Two of these rods tie the side cheeks of a trailer's floor unit together, low down, and carry what lies between. Measure y from the middle.

- Cheeks: 6 mm plates, inner faces at y = ±199. Each has one countersunk M5 hole on the rod's axis.
- Two plastic runners, 12 mm thick, with 16.2 mm bores, at y = ±89.5. An M4 set screw in each grips the rod. A stone below lifts each with up to 150 N.
- On the front rod only: three struts with open cradles of 8.2 mm radius at y = 0 and ±170. At a threshold they push rearward with 250 N in the middle and 125 N at each side.

The runners slide on from one end before the second cheek is fitted. Both rods should be the same. Four a year, in a dusty place near the floor.

The bores and cradles ask for a 16 mm rod, so the question is whether 16 mm is enough.

At the middle of the front rod the struts bend it with 250 × 398 / 4 + 125 × 29 = 28.5 N m. The runners add 150 × 109.5 = 16.4 N m at right angles. Together that makes 33 N m over 402 mm³, or 82 MPa, with the ends taken as free to tilt. 6061-T6 carries this, and the rod gives way about 2 mm.

Solid bar also takes the M5 threads directly, 12 mm deep, where a tube would need plugs.

The rod is sawn, faced to 398 mm, which sets the distance between the cheeks, and tapped at both ends. It has no shoulders or flats, so the runners slide on from either end and the set screws hold them anywhere.

CAD program (build123d, mm):

```python
"""Runner rod. Spans the cheeks. Z runs along it from its end at y = 199, so its middle lies at Z = 199"""

from build123d import *

ROD_D = 16
CHEEK_Y = 199
PITCH = {3: 0.5, 4: 0.7, 5: 0.8, 6: 1, 8: 1.25}
UP = (Align.CENTER, Align.CENTER, Align.MIN)
DOWN = (Align.CENTER, Align.CENTER, Align.MAX)
CUT = Mode.SUBTRACT


def core_depth(d, depth):
    return depth + 3 * PITCH[d]


def tapped(d, depth):
    """A blind tapped hole at each current place, with its core hole and drill point."""
    core = (d - PITCH[d]) / 2
    Cylinder(d / 2, depth, align=DOWN, mode=CUT)
    Cylinder(core, core_depth(d, depth), align=DOWN, mode=CUT)
    with Locations((0, 0, -core_depth(d, depth))):
        Cone(0, core, 0.6 * core, align=DOWN, mode=CUT)


with BuildPart() as rod:
    Cylinder(ROD_D / 2, 2 * CHEEK_Y, align=UP)
    with Locations(Plane.XY.reverse(), (0, 0, 2 * CHEEK_Y)):
        tapped(5, 12)

result = rod.part
```
